This piece hangs a 55 mm clockwork pendant from a cord whose 5 mm end caps must pass through it. Measure from the centre of the face, x right and y up. It lies against the back of the face, in a layer 3 mm deep that ends at the wearer's skin, and nothing may stand out of that layer. A rivet with a 2.05 mm shank at (1.1, 23.2) is flared into it from behind; two M2 screws from the front end in it at (−8.7, 8.9) and (−1.8, 8.7), 0.15 to 0.25 mm short of the skin side. Neighbours leave room from x = −12.5 to 5 up to y = 20, and to x = 9.3 above that, with y between 2 and 60; a wheel in front reaches y = 31. The cord can tug upward with 50 N, amid sweat, and 200 are needed a year.

The layer is 3 mm deep, so I cut the bail from 3 mm sheet and it needs no facing. 304 stainless steel stands sweat, and a laser suits 200 a year without a die.

The eye is 5.6 mm, which passes the end caps, in a 10 mm boss that leaves 2.2 mm of wall. Both its edges are broken by 0.25 mm so that they do not fray the cord. Its lower edge is 12 mm above the wheel.

The neck under the boss is the weak section, 2.9 mm wide and 6.3 mm to the side of the cord's pull. Bending gives 50 × 6.3 / 4.1 mm³ = 77 MPa, about 83 MPa with the direct pull, against roughly 205 MPa at yield.

Below, a foot reaches left to take both screws. Their holes are tapped M2 through the full thickness. The rivet's hole is countersunk to 3.4 mm from behind, so its flared tail ends flush.

CAD program (CadQuery, mm):

```python
"""Bail."""

import math

import cadquery as cq

BAIL_T = 3
M2 = 2
M2_CLOSE = 2.1
RIVET_SINK_D = 3.4
TOP_AT = (1.1, 23.2)
BRIDGE_AT, TAB_AT = (-8.7, 8.9), (-1.8, 8.7)
EYE_AT, EYE_D, EYE_R, HOOK_R, FLANK_R = (-2.8, 45.9), 5.6, 5, 2.9, 4.5
BACK_ANGLE, THROAT_ANGLE = 21, -73  # where the back and the hook leave the boss
BAIL_SPUR, BAIL_HEEL, BAIL_THROAT = (8.2, 32.3), (9, 26.3), (2, 36.9)
BAIL_TAIL = [(4, 20), (1.1, 5.9), (-11.5, 6.1), (-11.5, 11.6), (-2.6, 11.6), (-2.6, 20), (-3.6, 27.5)]
BAIL_TAIL_R, BAIL_CORNER, BAIL_EDGE = 2.5, 0.6, 0.25


def boss(angle):
    """The point of the boss at an angle."""
    a = math.radians(angle)
    return EYE_AT[0] + EYE_R * math.cos(a), EYE_AT[1] + EYE_R * math.sin(a)


def corners(body, points):
    """The upright edges of a body that stand on the points."""
    return body.edges("|Z").filter(lambda e: (round(e.Center().x, 3), round(e.Center().y, 3)) in points)


outline = (
    cq.Workplane("XY")
    .moveTo(*boss(BACK_ANGLE))
    .threePointArc(boss((BACK_ANGLE + 360 + THROAT_ANGLE) / 2), boss(THROAT_ANGLE))
    .radiusArc(BAIL_THROAT, HOOK_R)
)
for point in reversed(BAIL_TAIL):
    outline = outline.lineTo(*point)
outline = outline.lineTo(*BAIL_HEEL).radiusArc(BAIL_SPUR, FLANK_R).close()

bail = outline.extrude(BAIL_T)
bail = corners(bail, BAIL_TAIL).fillet(BAIL_TAIL_R)
bail = corners(bail, [BAIL_HEEL, BAIL_SPUR]).fillet(BAIL_CORNER)

bail = bail.faces(">Z").workplane(origin=(*EYE_AT, 0)).hole(EYE_D)
bail = (
    bail.edges("%CIRCLE")
    .filter(lambda e: abs(e.radius() - EYE_D / 2) < 0.01)
    .chamfer(BAIL_EDGE)
)
bail = bail.faces(">Z").workplane(origin=(0, 0, 0)).pushPoints([BRIDGE_AT, TAB_AT]).hole(M2)
bail = bail.faces("<Z").workplane(origin=(*TOP_AT, 0)).cskHole(M2_CLOSE, RIVET_SINK_D, 90)

result = bail
```
